Vapour from a pierced neck in an oil diffusion pump must be turned into a ring-shaped jet, aimed down and outward at the water-cooled wall; this part is the outer wall of that nozzle. Measured down from its seat on top of the neck, the neck is 74 mm outside with vapour holes from 10.5 mm, and its shoulder is rounded at 4 mm about a ring 94 mm across at 28.1 mm, above a straight 102 mm barrel; the wall is 220 mm in bore and cooled to 130 mm. A 50.8 mm vapour tube passes through the middle and hangs from the part, about 0.7 kg with what it carries. A finger-tight M6 nut on the pump's tie rod presses the tube down as well, with roughly 200 N. The neck's top is open to 56 mm. The throat should be about 3 mm, in silicone oil vapour at 240 °C under vacuum, for 300 pumps a year.

The nozzle wall has to be concentric with the neck, or the throat would be wide on one side and narrow on the other. So the spinning, 1 mm 304 stainless, has its own register: 74.6 mm in bore, 0.3 mm a side on the neck. It is 8 mm deep and ends 2.5 mm above the vapour holes.

Below it the cone runs out 24.7 mm in 25 mm of fall, to a 124 mm lip. It passes the neck's shoulder at 3.2 mm, which is the throat. Another 14 mm of cone follows, while the barrel opposite drops straight down. The passage widens there, so the vapour expands and gains speed before it leaves.

Extended, the cone meets the wall about 82 mm below the seat, well within the cooled length.

The flat top rests on the neck and carries the tube's 7 N and the nut's 200 N or so. That is 1.3 N per mm round the tube, 2.6 mm in from the edge of the neck's opening, and bends the 1 mm sheet to about 6 × 1.3 × 2.6 / 1² = 20 MPa; 304 at 240 °C yields at over 100 MPa. Its 51 mm hole leaves 0.1 mm a side for the weld.

The model, in CadQuery:

```python
"""Upper jet."""

import math

import cadquery as cq

GAP = 0.1  # a side, where pieces are welded or brazed
SHEET = 1
MIDDLE_NECK = 36
LIP = (26, 33)
SPIN_R = 3
NEST = 0.3
TUBE_D = 50.8


def umbrella(neck, z=0, lip=LIP):
    """What sits at z on a nozzle: register, and the cone that is the outer wall of the throat."""
    return [(neck + SHEET + NEST, z), (neck + SHEET + NEST, z - 8), (neck + lip[0], z - lip[1])]


UPPER_JET = [(TUBE_D / 2 + GAP, 0), *umbrella(MIDDLE_NECK)]


def spun(profile, t=SHEET):
    """Section of a spinning, from its inside profile."""
    points = [cq.Vector(x, z) for x, z in profile]
    ways = [(b - a).normalized() for a, b in zip(points, points[1:])]
    # length that each bend takes from the straights beside it
    bends = [SPIN_R * math.tan(v.getAngle(w) / 2) for v, w in zip(ways, ways[1:])]
    bends = [0, *bends, 0]

    inside, outside = [], []
    for i, way in enumerate(ways):
        start = points[i] + way * bends[i]
        end = points[i + 1] - way * bends[i + 1]
        left = cq.Vector(-way.y, way.x) * t
        inside = [*inside, (start, end)]
        outside = [(end + left, start + left), *outside]

    section = cq.Workplane("XZ").moveTo(inside[0][0].x, inside[0][0].y)
    for side in (inside, outside):
        for i, (start, end) in enumerate(side):
            if i > 0:
                section = section.tangentArcPoint((start.x, start.y), relative=False)
            elif side is outside:
                section = section.lineTo(start.x, start.y)
            section = section.lineTo(end.x, end.y)
    return section.close()


result = spun(UPPER_JET, SHEET).revolve(360, (0, 0), (0, 1))
```
